In a lathe spindle's housing, bored 360 mm, two bearings are stacked on a shoulder. Measured up from that shoulder, the fixed washer of a thrust bearing fills the first 72 mm, and the outer ring of a roller bearing, 92 mm wide, ends level with the housing's face at 220 mm. This part fills the gap between them and passes on the clamping force of the ring bolted to that face, up to 220 kN. Inside it turns the thrust bearing's shaft washer, 330 mm across, at up to 1,200 rpm. Bearing widths vary slightly from set to set, yet the stack must always end up clamped. It runs in grease, and 20 a year are wanted.

The gap is 220 − 72 − 92 = 56 mm, and a plain ring fills it. What matters is that its ends are parallel and its length suits the bearings actually used. So I turn it from thick-walled C45 tube and grind it to length against the measured set, so that the bolted ring bears on the stack. A ring turned to just 56 mm is too short for that: it brings the stack level with the housing's face at best, and bearing rings are made to their nominal width or a few tenths of a millimetre under it, so the bolted ring would land on the housing and leave the stack loose. I therefore turn the ring 57 mm long, then grind both ends equally until the stack stands 0.05 mm proud of the face before the bolts are tightened. With bearings of full width that leaves 56.05 mm.

The outside is 359.9 mm, 0.1 under the bore: it slips in by hand and still sits central. The inside is 338 mm, which leaves 4 mm all round the turning washer. That makes a wall of about 11 mm. Grinding takes up to 0.5 mm off each end, so I turn the chamfers 1 mm wide, and half of that is still there afterwards. Even with the full 1 mm the end face has 9,800 mm², so 220 kN presses with about 22 MPa. C45 carries this without hardening, and the ring shortens very little under the clamp. The chamfers keep burrs off the bearing faces.

The model, in build123d:

```python
"""Outer spacer, drawn as turned, longer than the gap. Ground to length, so that the ring bolted to the housing's face clamps the thrust bearing's housing washer on its shoulder.

The spacer starts at z = 0, which lies 72 mm above that shoulder. The constants count z from the spindle's nose, 100 mm above the housing's face.
"""

from itertools import pairwise
from build123d import *

ADD = Mode.ADD


def about(middle, size):
    return middle - size / 2, middle + size / 2


FRONT_BEARING = (240, 360, 92)
THRUST_BEARING = (240, 360, 144)
SPACER_H = 20
THRUST_WASHERS, THRUST_SHOULDER = (330, 72), 338  # of the thrust bearing: its shaft washers across, its housing washer wide
CARTRIDGE_Z = (-590, -100)
FRONT_BEARING_Z = CARTRIDGE_Z[1] - FRONT_BEARING[2]
THRUST_BEARING_Z = FRONT_BEARING_Z - SPACER_H - THRUST_BEARING[2]
HOUSING_WASHER_Z = about(THRUST_BEARING_Z + THRUST_BEARING[2] / 2, THRUST_WASHERS[1])
GRINDING = 1  # allowance on the length: both ends are ground equally, until the stack stands 0.05 proud of the housing's face


def revolved(profile, mode=ADD):
    with BuildSketch(Plane.XZ) as section:
        Polygon(*profile, align=None)
    revolve(section.sketch, Axis.Z, mode=mode)


def staircase(start, steps):
    """The (r, z) corners of steps given as (diameter, z where it ends)."""
    ends = [start, *(z for _, z in steps)]
    return [(d / 2, z) for (d, _), span in zip(steps, pairwise(ends)) for z in span]


def turned(start, outside, bore=0, edge=1):
    """A stepped round about z with its outer corners chamfered; bore is a diameter, or steps like outside."""
    inside = bore if isinstance(bore, list) else [(bore, outside[-1][1])]
    corners = [Vector(p) for p in staircase(start, outside) + staircase(start, inside)[::-1]]
    profile = []
    for a, b, c in zip(corners[-1:] + corners, corners, corners[1:] + corners[:1]):
        size = min(edge, (b - a).length / 3, (c - b).length / 3)
        if size and b.X and (b - a).cross(c - b).Z > 0:
            profile += [b + (a - b).normalized() * size, b + (c - b).normalized() * size]
        else:
            profile.append(b)
    revolved(profile)


bore = THRUST_SHOULDER
outside = FRONT_BEARING[1] - 0.1
height = FRONT_BEARING_Z - HOUSING_WASHER_Z[1] + GRINDING
edge = 0.5 + GRINDING / 2  # at least 0.5 is left after grinding

with BuildPart() as ring:
    turned(0, [(outside, height)], bore, edge)

result = ring.part
```
